This housing sits on the side of the robot's forearm, one on each side and both identical. It hangs the forearm on the elbow shaft and encloses a chain. Datum is the elbow axis at the forearm's face. A 30 × 47 × 9 bearing sits 1 to 10 mm out. The second shaft, 20 mm, is at 150.5 mm, in a forearm recess 31 mm wide and 2 mm deep. M6 threads wait at 93.5 and 125.5 mm, and a cable hole at 109.5 mm.

The chain's middle runs 15.5 mm out, and its outside reaches 37.6 mm round the elbow and 19.5 mm round the second shaft. Both strands are pressed inward at 74 mm by adjustable shoes. A sensor or a cable fork needs two M3 threads at 43.5 mm, 6 mm either side of the middle line, on a face 20.65 mm out; parts there reach 27.4 mm. The chain pulls the shafts together with 2.5 kN. It gets hosed. 120 a year.

The case is a strut as well as a cover: 2.5 kN runs through it from the bearing to the forearm. Two M6 screws shouldn't carry that in shear, so a spigot 30.95 mm across and 1.5 mm high stands in the forearm's recess. The pressure on it is 2,500/(30.95 × 1.5) = 54 MPa, which 6061 takes.

The outline is a teardrop, 45 mm in radius at the elbow and 27 mm at the small end. Walls of 6.5 mm leave about 1 mm round the chain. They are thick enough for the lid's M3 screws to go straight into the rim, and they give the shoes' M6 set screws 6.5 mm of thread.

The floor is 8 mm, raised to 10 mm round the bearing, which sits against a 1 mm lip. A pad between the strands takes sensor or fork, so one part serves both sides. At 31 mm high it clears everything inside. It is milled from a block, and the bearing seat is bored.

The part in CadQuery (millimetres):

```python
"""Chain case."""

import math
import cadquery as cq

TOOTH_W = 5.3
FORE_RISE = 54
FORE_HALF = 27
CROSS_X = 140.5
CASE_BIG_R = 45
CASE_SMALL_R = 27
CASE_H = 31
CASE_FLOOR = 8
CASE_WALL = 6.5
SHOE_X = 74
SHOE_T = 15
ELBOW_RING = (42, 56, 2)
READER_REACH = 19
READER_GAP = 0.5
PITCH = {3: 0.5, 4: 0.7, 5: 0.8, 6: 1, 8: 1.25, 10: 0.75, 12: 1.5, 16: 1.5, 20: 1}
CLEAR = {3: 3.4, 4: 4.5, 5: 5.5, 6: 6.6, 8: 9}
BEARINGS = {"6204": (20, 47, 14), "6906": (30, 47, 9), "6904": (20, 37, 9), "6807": (35, 47, 7), "6804": (20, 32, 7),
            "6803": (17, 26, 5), "6801": (12, 21, 5), "7203": (17, 40, 12), "7001": (12, 28, 8), "3000": (10, 26, 12)}
LEAD_IN = 0.5


def at_z(z):
    return cq.Workplane("XY", origin=(0, 0, z))


READER_SCREWS = [(READER_REACH, -6), (READER_REACH, 6)]
CASE_L = math.hypot(CROSS_X, FORE_RISE)
CASE_SCREWS = (CASE_L - 25, CASE_L - 57)
CASE_CABLE = CASE_L - 41
CASE_COVER_SCREWS = [(-41.2, 0), (15, 39.7), (15, -39.7), (115, 27.6), (115, -27.6), (CASE_L + 23.2, 0)]


def drill(body, z, points, d, depth):
    """Holes down from points at a height."""
    return body.copyWorkplane(at_z(z)).pushPoints(points).hole(d, depth)


def tap(body, z, points, m, depth):
    """Blind tapped holes, drilled three pitches deeper."""
    body = drill(body, z, points, m, depth)
    return drill(body, z, points, m - PITCH[m], depth + 3 * PITCH[m])


def seat(body, z, point, d, depth, lead_in=LEAD_IN):
    body = drill(body, z, [point], d, depth)
    return body.cut(cq.Solid.makeCone(d / 2, d / 2 + lead_in, lead_in, cq.Vector(*point, z - lead_in)))


def track_r(code_ring):
    return (code_ring[0] + code_ring[1]) / 4


def reader_screws(code_ring):
    return [(track_r(code_ring) + x, y) for x, y in READER_SCREWS]


ELBOW_CHAIN_Z = FORE_HALF + CASE_FLOOR + 7.5
ELBOW_HEX_Z = FORE_HALF + 1 + BEARINGS["6906"][2]
ELBOW_READER_Z = ELBOW_CHAIN_Z - FORE_HALF + TOOTH_W / 2 + ELBOW_RING[2] + READER_GAP  # in the chain case


def teardrop(z, wall=0):
    big, small = CASE_BIG_R - wall, CASE_SMALL_R - wall
    c = (big - small) / CASE_L
    s = math.sqrt(1 - c**2)
    return (
        at_z(z)
        .moveTo(big * c, big * s)
        .threePointArc((-big, 0), (big * c, -big * s))
        .lineTo(CASE_L + small * c, -small * s)
        .threePointArc((CASE_L + small, 0), (CASE_L + small * c, small * s))
        .close()
    )


body = teardrop(0).extrude(CASE_H)
body = body.cut(teardrop(CASE_FLOOR, CASE_WALL).extrude(CASE_H - CASE_FLOOR))

# elbow bearing
body = body.union(at_z(CASE_FLOOR).circle(27.5).extrude(ELBOW_HEX_Z - FORE_HALF - CASE_FLOOR))
body = seat(body, ELBOW_HEX_Z - FORE_HALF, (0, 0), *BEARINGS["6906"][1:])
body = drill(body, CASE_FLOOR, [(0, 0)], 42, CASE_FLOOR)

# reader pad
body = body.union(
    at_z(CASE_FLOOR)
    .center(track_r(ELBOW_RING) + READER_REACH, 0)
    .slot2D(22, 10, 90)
    .extrude(ELBOW_READER_Z - CASE_FLOOR)
)
body = tap(body, ELBOW_READER_Z, reader_screws(ELBOW_RING), 3, 7)

# shoe screws, through both side walls
body = body.cut(
    cq.Workplane("XZ", origin=(SHOE_X, 0, CASE_FLOOR + SHOE_T / 2)).circle(3).extrude(CASE_BIG_R, both=True)
)

# takes the chain's pull off the screws
body = body.union(at_z(-1.5).center(CASE_L, 0).circle(30.95 / 2).extrude(1.5))
body = drill(body, CASE_FLOOR, [(CASE_L, 0)], 22, CASE_FLOOR + 1.5)

body = seat(body, CASE_FLOOR, (CASE_CABLE, 0), 13, CASE_FLOOR, 1)
body = drill(body, CASE_FLOOR, [(x, 0) for x in CASE_SCREWS], CLEAR[6], CASE_FLOOR)
body = tap(body, CASE_H, CASE_COVER_SCREWS, 3, 7)

result = body
```
